- Part of a wrist strap's buckle: the strap's tail passes through it, and the tongue comes to rest on it.
- Datum: the axis of a bought spring bar. Its body is 16 mm long and 1.5 mm thick; sprung tips, 0.8 mm thick, stand out 1.1 mm at each end.
- The short strap's knuckle turns on that bar: 15.8 mm wide, 1.9 mm in radius.
- The tail is 15.8 mm wide and 1.6 mm thick, with ridges.
- The tongue is 2.0 mm wide. Its straight end lies 2.0 mm outside the axis and reaches 14.0 mm from it.
- A 50 N tug on the strap, with sweat and salt water.
- Volume: 100,000 a year.

One strip of 0.91 mm stainless 316, blanked with an eye at each end and bent to a U, makes the whole frame without a joint. The steel stands up to salt water, and tumbling takes off the burrs.

Inside it is 16.1 mm wide, just over the bar's 16 mm body. The eyes have 1.1 mm holes for the 0.8 mm tips and 1.45 mm of metal round them. If each tip took half the tug, the bearing stress would be 25 / (0.8 × 0.91) = 34 MPa.

The front bar's outer face is 13.6 mm from the axis, so the tongue reaches 0.4 mm past it. There the strip is 2.4 mm wide and set off to the outside, so its edge lies exactly 2.0 mm out, where the tongue rests. The bends have an inner radius of 2.5 mm, easy for the strip and clear of the eyes.

The model, in FreeCAD:

```python
"""Buckle frame."""

import FreeCAD as App
import Part
from FreeCAD import Vector

FRAME_T, FRAME_L, FRAME_W, FRAME_BEND, FRAME_IN = 0.91, 13.6, 2.4, 2.5, 16.1
EYE_R, EYE_HOLE = 2, 1.1
FRAME_ARM = [(EYE_R, EYE_R, 1.9), (-EYE_R, EYE_R, 1.9), (-EYE_R, -1, 3), (EYE_R - FRAME_W, -5, 12)]  # corners, with their radii


def rounded_box(length, width, height, radius):
    """Box centred on the origin, its edges along Y rounded."""
    box = Part.makeBox(length, width, height, Vector(-length / 2, -width / 2, -height / 2))
    edges = [e for e in box.Edges if abs(e.tangentAt(e.FirstParameter).y) > 0.9]
    return box.makeFillet(radius, edges)


frame = rounded_box(FRAME_IN + 2 * FRAME_T, 2 * FRAME_W, 2 * FRAME_L, FRAME_BEND + FRAME_T)
opening = rounded_box(FRAME_IN, 2 * FRAME_W, 2 * (FRAME_L - FRAME_T), FRAME_BEND)
frame = frame.cut(opening)

profile = [(EYE_R, -FRAME_L), *[(y, z) for y, z, _ in FRAME_ARM], (EYE_R - FRAME_W, -FRAME_L)]
points = [Vector(-FRAME_IN, y, z) for y, z in profile]
arm = Part.Face(Part.makePolygon(points + points[:1])).extrude(Vector(2 * FRAME_IN, 0, 0))
for y, z, radius in FRAME_ARM:
    corner = Vector(0, y, z)
    edge = min(arm.Edges, key=lambda e: e.CenterOfMass.distanceToPoint(corner))
    arm = arm.makeFillet(radius, [edge])
arm = arm.cut(Part.makeCylinder(EYE_HOLE / 2, 2 * FRAME_IN, Vector(-FRAME_IN, 0, 0), Vector(1, 0, 0)))

result = frame.common(arm)
Part.show(result)
```
